Between the two wheels on each side of a pool robot there is a hollow side panel. We want to fill its upper part with buoyancy, at least 3.3 N a side, so that the robot stays upright under water.

The datum is the point midway between the wheel axes, which are 300 mm apart. The room reaches up to 71.6 mm above it and 89 mm to the front and rear, but stays outside a circle of 83.4 mm radius about each wheel axis. A ledge 15 mm below the datum, 130 mm long, carries the piece. From the side frame to the panel's back it is 33 mm deep. Straight above the datum, by 49 mm, the head of a screw stands 2.9 mm out of the side frame; it is 6.6 mm across.

The piece is laid into the panel by hand and held when the panel snaps on. Chlorinated water to 2.5 m, up to 35 °C. The same part should fit left and right. 60,000 a year.

To lift 3.3 N besides its own weight takes at least 0.36 litres of foam, and the higher it sits the better it rights the robot. The block therefore stands on the ledge and widens upward, where the wheels leave more room: 130 mm long at the foot, 170 mm at the top, with a soft bend between. It ends 0.8 mm below the room's roof.

With 32.5 mm of thickness that is about 0.40 litres. Closed-cell foam of 60 kg/m³ then weighs 24 g and lifts 3.7 N, at a point some 30 mm above the wheel axes.

Half a millimetre is left in the depth, but the screw head on the side frame takes 2.9 mm. With a flat face the foam would be 2.4 mm too thick there and push on the panel's hooks. The face toward the side frame therefore has a pocket for the head, 12 mm across and 4 mm deep, 49 mm straight above the datum; it costs less than 0.01 N of lift. The outline is symmetrical front to rear, so one mould serves both sides. The piece is foamed in a shut mould. Its sides are drafted by 1° and its outer edges rounded by 3 mm, which helps it into the panel. Its loss of volume at depth is to be tested.

CAD program (FreeCAD, mm):

```python
"""Float. Closed-cell foam, high in each side panel.
x runs along the robot, y up, and z outward from the face toward the side frame. The datum midway between the wheel axes is at x = 0, y = 87."""

import math
import FreeCAD as App
import Part
from FreeCAD import Vector

THIN = 2.5  # the side panel's face
DRAFT = 1  # degrees
BODY_X = 156  # half width between the tracks
PANEL_X = 191.5
FLOAT = ((65, 72, 5), (65, 102, 90), (87, 157.8, 4))
HEAD_AT, POCKET_D, POCKET_DEEP = (0, 136), 12, 4  # a screw's head on the side frame, and the pocket that clears it


def slope(degrees):
    return math.tan(math.radians(degrees))


def both(half):
    """The corners (x, y, radius) of an outline that is symmetric about x = 0, from those on +x, in order of rising y."""
    return [*half, *[(-x, y, r) for x, y, r in reversed(half)]]


def outline(corners, z=0, grow=0, least=0.3):
    """A closed wire at height z through corners (x, y, radius), counter-clockwise, moved outward by grow."""
    bends = []
    for before, (x, y, r), after in zip([corners[-1], *corners], corners, [*corners[1:], corners[0]]):
        a = Vector(x - before[0], y - before[1], 0).normalize()
        b = Vector(after[0] - x, after[1] - y, 0).normalize()
        turn = math.atan2(a.cross(b).z, a.dot(b))
        out = Vector(a.y + b.y, -a.x - b.x, 0).normalize()
        tip = Vector(x, y, z) + out * (grow / math.cos(turn / 2))
        if r:
            r = max(r + grow * math.copysign(1, turn), least)
            run = r * abs(math.tan(turn / 2))
            bends.append((tip - a * run, tip - out * math.copysign(r / math.cos(turn / 2) - r, turn), tip + b * run))
        else:
            bends.append((tip,))
    edges = []
    for bend, following in zip(bends, [*bends[1:], bends[0]]):
        if len(bend) == 3:
            edges.append(Part.Arc(*bend).toShape())
        edges.append(Part.LineSegment(bend[-1], following[0]).toShape())
    return Part.Wire(edges)


def prism(corners, z0, z1, draft=DRAFT, grow=0, least=0.3):
    """The outline at z0, carried to z1; it narrows by the draft on the way, or widens if that is negative."""
    return Part.makeLoft([outline(corners, z0, grow, least), outline(corners, z1, grow - abs(z1 - z0) * slope(draft), least)], True, True)


PANEL_BACK = PANEL_X - THIN
height = PANEL_BACK - BODY_X - 0.5

foam = prism(both(FLOAT), 0, height)
foam = foam.makeFillet(3, [e for e in foam.Edges if abs(e.CenterOfMass.z - height) < 0.01])
# the pocket for the screw's head narrows inward, so that it leaves the mould
foam = foam.cut(Part.makeCone(POCKET_D / 2, POCKET_D / 2 - POCKET_DEEP * slope(DRAFT), POCKET_DEEP, Vector(*HEAD_AT, 0)))

result = foam
Part.show(result)
```
